The robot is tall and stands on castors 125 mm either side of its centre line, with wheels 24 mm wide and rounded 6 mm at the edges. If somebody shoves the mast it can rock past them, and eight of these feet under the floor plate must catch it.

The plate is 6 mm thick, and its underside is 28 mm above the floor. Each foot hangs at an M5 thread through the plate; the outermost threads are 202 mm from the centre line. In normal driving the feet must pass over a 10 mm sill. With the castors trailing straight, they must touch before the robot leans 10° sideways.

One foot may take the whole weight, 441 N, while the robot still slides on vinyl that must not be marked. Stay within 17 mm of the thread's axis, because the shell is next to it. Floors are mopped wet. We need 480 a year.

The foot has to end between the sill and the lean limit. At 16 mm high it leaves 28 − 16 = 12 mm: clear of a 10 mm sill, and touching at atan(12.4 / (210 − 131)) = 8.9°, where the domed end bears 8 mm outside the thread's axis, 0.4 mm higher than at its lowest, and the castor's flat tread ends at 125 + 12 − 6 = 131.

I turn it from acetal bar, which slides without marking vinyl and takes no harm from water. A mould would not pay at 480 a year. The body is 28 mm across, with a 3 mm bevel so that it rides up on an edge when it slides.

One M5 screw holds it from below, through a 5.5 mm hole. Its head sits in a 10 mm counterbore, 5 mm deep. A button head is 2.75 mm high, so 2.25 mm can wear away before steel meets the floor. On a 22 mm body with a flat end, the remaining ring, 10 to 16 mm across, would have 122 mm², and 441 N on it would be 3.6 MPa, but only if the foot stood flat.

It would land leaning 8.6°, on the sharp outer edge of that flat. Soft vinyl yields at about 20 MPa, so it gives way until 441 / 20 = 22 mm² bear: on the flat, a sliver 2.7 mm wide, with the edge 0.4 mm deep in the floor. Such a foot would score the vinyl when it slides. So the body is 28 mm across, which stays within the 17 mm, and its end is a dome of 50 mm radius, 16 mm high at the counterbore's rim. Leaning 8.9°, it bears 50 × sin 8.9° = 7.7 mm from its axis. The 22 mm² are a patch 5.3 mm across, from 5.1 to 10.4 mm out, between the counterbore at 5 and the bevel at 11. It is clear of both edges and only 22 / (2π × 50) = 0.07 mm deep, from which vinyl springs back.

The model, in FreeCAD:

```python
"""Skid."""

import FreeCAD as App
import Part
from FreeCAD import Vector

CLEAR = {3: 3.4, 4: 4.5, 5: 5.5, 6: 6.6}  # clearance holes, ISO 273 medium
SKID_D = 28
SKID_H = 16  # at the counterbore's rim
SKID_NOSE = 3
SKID_SINK = (10, 5)
SKID_DOME = 50  # the leaning foot bears on the dome, clear of counterbore and bevel


def half_section(profile, dome):
    """The face of a turned piece from its (diameter, z) corners; a dome of the given radius joins the last to the first."""
    corners = [Vector(d / 2, 0, z) for d, z in profile]
    first, last = corners[0], corners[-1]
    # The dome is centred on the axis
    centre_z = last.z + (dome**2 - last.x**2) ** 0.5
    mid_x = (first.x + last.x) / 2
    middle = Vector(mid_x, 0, centre_z - (dome**2 - mid_x**2) ** 0.5)
    edges = Part.makePolygon(corners).Edges
    edges.append(Part.Arc(last, middle, first).toShape())
    return Part.Face(Part.Wire(edges))


# The dome's outer edge, where the bevel begins
DOME_D = SKID_D - 2 * SKID_NOSE
DOME_Z = (SKID_DOME**2 - SKID_SINK[0] ** 2 / 4) ** 0.5 - (SKID_DOME**2 - DOME_D**2 / 4) ** 0.5 - SKID_H

SKID_PROFILE = [(DOME_D, DOME_Z), (SKID_D, DOME_Z + SKID_NOSE), (SKID_D, 0), (CLEAR[5], 0),
                (CLEAR[5], SKID_SINK[1] - SKID_H), (SKID_SINK[0], SKID_SINK[1] - SKID_H), (SKID_SINK[0], -SKID_H)]

skid = half_section(SKID_PROFILE, SKID_DOME).revolve(Vector(0, 0, 0), Vector(0, 0, 1), 360)

result = skid
Part.show(result)
```
